A robot's battery stands in a well in its deck and must stay there if the robot is knocked over. Technicians take it out regularly.
- Datum: the deck's top face and the battery's centre line.
- The battery is 200 mm wide and its top is 62 mm above the deck. The well is 204 mm wide.
- The deck offers one M5 thread on each side, 122 mm from the centre line.
- Two foam pads, 24 mm long and 5 mm thick, press on the battery 82 mm each side of the centre. They should be squeezed to 3.5 mm.
- Hold twice the battery's weight upward: 10.5 kg, so 206 N.
- It must come off from above with one key. 300 a year.

Two screws and an upward load suggest a bridge over the battery. It is cut from 2 mm mild steel, 40 mm wide, and bent four times on the brake. No tool has to be made for it, and zinc plating keeps it from rusting.

The underside of the top stands 65.5 mm above the deck: 62 for the battery and 3.5 for the squeezed pads. The legs are 204 mm apart inside, which leaves 2 mm on each side of the battery and lands them at the well's edges. The feet turn outward to the M5 threads and have 5.5 mm holes.

The pads sit near the legs, so the bending is small. Each side takes 103 N, and the pad's middle is 40 mm from the screw: at most 4.1 N m. On a section of 40 × 2 mm that is about 155 MPa, below the steel's 235 MPa.

The model, in CadQuery:

```python
"""Battery strap. Stands with z = 0 on the deck."""

import cadquery as cq

SLOT_Z = (178, 201)  # lidar slot between skirt and shells
CASTOR_H = 90
PLATE_T = 4
CASTOR_PLATE_T = 6
CASTOR_PLATE_TOP = CASTOR_H + CASTOR_PLATE_T
SHEET_T = 2
BEND_R = 2
DECK_Z = SLOT_Z[1]
DECK_TOP = DECK_Z + PLATE_T
BATTERY = (200, 280, 160)
TRAY_SPACER = (10, 9, 0.5)  # lifts the battery's tray over the motors' axles: diameter, height, edge
TRAY_Z = CASTOR_PLATE_TOP + TRAY_SPACER[1]
BATTERY_Z = TRAY_Z + SHEET_T
STRAP = (40, 116, 122)  # width, at y, screws at x
PAD = (24, 5, 3.5)  # foam: length, thickness, squeezed to
CLEAR = {3: 3.4, 4: 4.5, 5: 5.5, 6: 6.6, 8: 9}  # ISO 273, medium

OUTER_R = BEND_R + SHEET_T

# leg and top are the middle of the sheet
leg, foot, top = BATTERY[0] / 2 + BEND_R + SHEET_T / 2, STRAP[2] + 10, BATTERY_Z + BATTERY[2] + PAD[2] - DECK_TOP + SHEET_T / 2
inside, outside = leg - SHEET_T / 2, leg + SHEET_T / 2
under, over = top - SHEET_T / 2, top + SHEET_T / 2

strap = (
    cq.Workplane("XZ")
    .moveTo(0, over)
    .lineTo(outside - OUTER_R, over)
    .tangentArcPoint((OUTER_R, -OUTER_R))
    .lineTo(outside, SHEET_T + BEND_R)
    .tangentArcPoint((BEND_R, -BEND_R))
    .lineTo(foot, SHEET_T)
    .lineTo(foot, 0)
    .lineTo(inside + OUTER_R, 0)
    .tangentArcPoint((-OUTER_R, OUTER_R))
    .lineTo(inside, under - BEND_R)
    .tangentArcPoint((-BEND_R, BEND_R))
    .lineTo(0, under)
    .close()
    .extrude(STRAP[0] / 2, both=True)
    .mirror("YZ", union=True)
)
screws = cq.Workplane("XY").rarray(2 * STRAP[2], 1, 2, 1).circle(CLEAR[5] / 2).extrude(SHEET_T + 1)

result = strap.cut(screws)
```
